- Closes the rear of a reversible vane motor's cylinder, carries a rotor bearing and distributes inlet air. Rear face z = 0; the rotor's narrowest gap lies toward +y.
- Housing bore 88 mm. The cylinder starts at z = 18, the rotor at 18.075.
- Sealed bearing 17 × 40 × 12 mm from z = 0, loaded with 1.4 kN; a 21 mm rotating spacer lies ahead of it, with a rotating shim, 24 mm across and up to 0.5 mm thick, between them.
- Air arrives through 15 mm holes at radius 32, ±39° from +y. It leaves by 9 mm cylinder passages at radius 38, ±30° and ±48°.
- Vane roots need inlet air from 22° to 135° after the gap, near radius 14.5.
- Exhaust passes the rim toward −y.
- Three M5 screws pass at radius 39.5, at 0°, 90° and 180° from +x. Locating pins, 5 mm: rear, radius 32 at −32°; front, radius 37.5 at 77°.
- 7 bar; 300 a year.

The plate is a bearing seat, an air manifold and a running face in one. I use continuous-cast iron bar, turned and milled, with the rim and working face ground. Iron tolerates a brief rub from the rotor.

Feed holes 13 mm deep from behind meet passages 13.5 mm deep from the front, so the air steps outward inside an 18 mm plate. A 20 mm seat around each feed holds an O-ring.

Two curved grooves, 3.2 mm wide and 2 mm deep, take air from the passages to the vane roots, one for each direction.

The spacer runs in a 21.2 mm hole. Air that leaks past it would press on the sealed bearing, so a 1 mm relief and a 3.5 mm radial vent lead it to the exhaust. A scallop 38 mm wide and 13 mm deep lets the main exhaust pass and leaves 5 mm of iron beside the bearing.

The part in build123d (millimetres):

```python
"""Rear plate. A vent leads the air that leaks along the spacer to the exhaust, past the sealed bearing."""

from math import atan2, cos, radians, sin, tan
from build123d import *

SLEEVE_D = 115
EDGE, LEAD_IN = 0.3, 0.5
CARTRIDGE_PLAY = 0.08
DOWEL_CLOSE = 5.02
DOWEL_FREE = 5.1
DOWEL_DEPTH = 6.5
LONG_DOWEL_DEPTH = 7.5
DOWEL_R, DOWEL_ANGLE = 32, -32  # clocks the plate in the housing
GAP_DOWEL_R, GAP_DOWEL_ANGLE = 37.5, 77  # beside the rotor's narrowest gap, which it fixes between plate and cylinder
CORD_DEPTH = 1.5
FEED_SEAL_D = 20
FEED_D, FEED_R, FEED_ANGLE = 15, 32, 39
BODY_BORE = 88
RETURN_W = 38
SCALLOP_R = 44
SCALLOP_DEPTH = 13
TIE_R = 39.5
TIE_ANGLES = (0, 90, 180)
TIE_HOLE = 5.3
REAR_PLATE_T, REAR_PLATE_HOLE, PLATE_RELIEF_D, PLATE_RELIEF = 18, 21.2, 33, 1
PASSAGE_D, PASSAGE_R, PASSAGE_ANGLES, FEED_POCKET, PASSAGE_DEPTH = 9, 38, (30, 48), 13, 13.5
PORT_ANGLE = 47
LIFT_R, LIFT_ANGLES, LIFT_W, LIFT_DEPTH = 14.5, (22, 135), 3.2, 2  # grooves that keep inlet air under a vane all through its working stroke
VENT_D = 3.5
VENT_END_R = 12.5  # the radius at which the vent ends
ROTOR_BEARING = (17, 40, 12)


def polar(r, angle):
    return r * cos(radians(angle)), r * sin(radians(angle))


def both_sides(r, *angles):
    """The places of an air way for forward and for reverse running."""
    return [polar(r, 90 - side * angle) for side in (1, -1) for angle in angles]


CARTRIDGE_D = BODY_BORE - CARTRIDGE_PLAY
TIES_AT = [polar(TIE_R, angle) for angle in TIE_ANGLES]
DOWEL_AT, GAP_DOWEL_AT = polar(DOWEL_R, DOWEL_ANGLE), polar(GAP_DOWEL_R, GAP_DOWEL_ANGLE)
FEEDS_AT = both_sides(FEED_R, FEED_ANGLE)
PASSAGES_AT = both_sides(PASSAGE_R, *PASSAGE_ANGLES)
VENT_L = CARTRIDGE_D / 2 - VENT_END_R


def contour(*corners):
    """A turned contour through corners (diameter, z), (diameter, z, "C", chamfer) or (diameter, z, "R", fillet).
    It gives points (radius, z, arc); arc is the radius that leads there, positive anticlockwise, 0 for a line."""
    spots, points = [Vector(c[0] / 2, c[1]) for c in corners], []
    for k, (corner, spot) in enumerate(zip(corners, spots)):
        if len(corner) == 2:
            points.append((spot.X, spot.Y, 0))
            continue
        come, go = (spot - spots[k - 1]).normalized(), (spots[(k + 1) % len(spots)] - spot).normalized()
        turn, size = atan2(come.cross(go).Z, come.dot(go)), corner[3]
        back, arc = (size, 0) if corner[2] == "C" else (size * tan(abs(turn) / 2), size * turn / abs(turn))
        start, end = spot - come * back, spot + go * back
        points += [(start.X, start.Y, 0), (end.X, end.Y, arc)]
    return points


BROKEN, LED = ("C", EDGE), ("C", LEAD_IN)
REAR_PLATE_SECTION = contour(
    (ROTOR_BEARING[1], 0, *LED), (CARTRIDGE_D, 0, *LED), (CARTRIDGE_D, REAR_PLATE_T, *BROKEN), (REAR_PLATE_HOLE, REAR_PLATE_T, *BROKEN),
    (REAR_PLATE_HOLE, ROTOR_BEARING[2] + PLATE_RELIEF), (PLATE_RELIEF_D, ROTOR_BEARING[2] + PLATE_RELIEF), (PLATE_RELIEF_D, ROTOR_BEARING[2]),
    (ROTOR_BEARING[1], ROTOR_BEARING[2]))


def half_section(points):
    with BuildSketch(Plane.XZ, mode=Mode.PRIVATE) as sketch:
        with BuildLine():
            for (r0, z0, _), (r1, z1, arc) in zip(points, points[1:] + points[:1]):
                if arc:
                    RadiusArc((r0, z0), (r1, z1), -arc)
                else:
                    Line((r0, z0), (r1, z1))
        make_face()
    return sketch.sketch


def channel(start, end, width):
    """A straight slot with round ends."""
    with BuildSketch(mode=Mode.PRIVATE) as sketch:
        SlotCenterPoint((Vector(start) + Vector(end)) / 2, end, width)
    return sketch.sketch


def kidneys(r, angles, width):
    """A curved slot to each side of the narrowest gap."""
    with BuildSketch(mode=Mode.PRIVATE) as sketch:
        for start in (90 + angles[0], 90 - angles[1]):
            with BuildLine(mode=Mode.PRIVATE):
                arc = CenterArc((0, 0), r, start, angles[1] - angles[0])
            SlotArc(arc, width)
    return sketch.sketch


def exhaust_slot(r):
    """The exhaust's way out through the rim toward -y; its round inner end is centred on radius r."""
    return channel((0, -r), (0, -SLEEVE_D), RETURN_W)


def top(z):
    return Plane.XY.offset(z)


def underside(z, *places):
    """Places for holes that are drilled upward."""
    return [Location((x, y, z), (180, 0, 0)) for x, y in places]


def end_plate(section, thickness):
    """The turned plate with the bearing seat below, and the vane-lift grooves and dowel hole in the working face above."""
    with BuildPart(mode=Mode.PRIVATE) as plate:
        revolve(half_section(section))
        with BuildSketch(top(thickness)):
            add(kidneys(LIFT_R, LIFT_ANGLES, LIFT_W))
            for start, end in zip(both_sides(PASSAGE_R, PASSAGE_ANGLES[0]), both_sides(LIFT_R, PORT_ANGLE)):
                add(channel(start, end, LIFT_W))
        extrude(amount=-LIFT_DEPTH, mode=Mode.SUBTRACT)
        with Locations((*GAP_DOWEL_AT, thickness)):
            CounterSinkHole(DOWEL_CLOSE / 2, DOWEL_CLOSE / 2 + EDGE, DOWEL_DEPTH, 90)
    return plate.part


with BuildPart() as plate:
    add(end_plate(REAR_PLATE_SECTION, REAR_PLATE_T))
    with Locations(*underside(0, *FEEDS_AT)):
        CounterBoreHole(FEED_D / 2, FEED_SEAL_D / 2, CORD_DEPTH, FEED_POCKET)
    with Locations(top(REAR_PLATE_T)), Locations(*PASSAGES_AT):
        Hole(PASSAGE_D / 2, PASSAGE_DEPTH)
    with Locations(Plane.XZ.offset(CARTRIDGE_D / 2)), Locations((0, SCALLOP_DEPTH)):
        Hole(VENT_D / 2, VENT_L)
    extrude(exhaust_slot(SCALLOP_R), SCALLOP_DEPTH, mode=Mode.SUBTRACT)
    with Locations(*TIES_AT):
        Hole(TIE_HOLE / 2)
    with Locations(*underside(0, DOWEL_AT)):
        CounterSinkHole(DOWEL_FREE / 2, DOWEL_FREE / 2 + LEAD_IN, LONG_DOWEL_DEPTH, 90)

result = plate.part
```
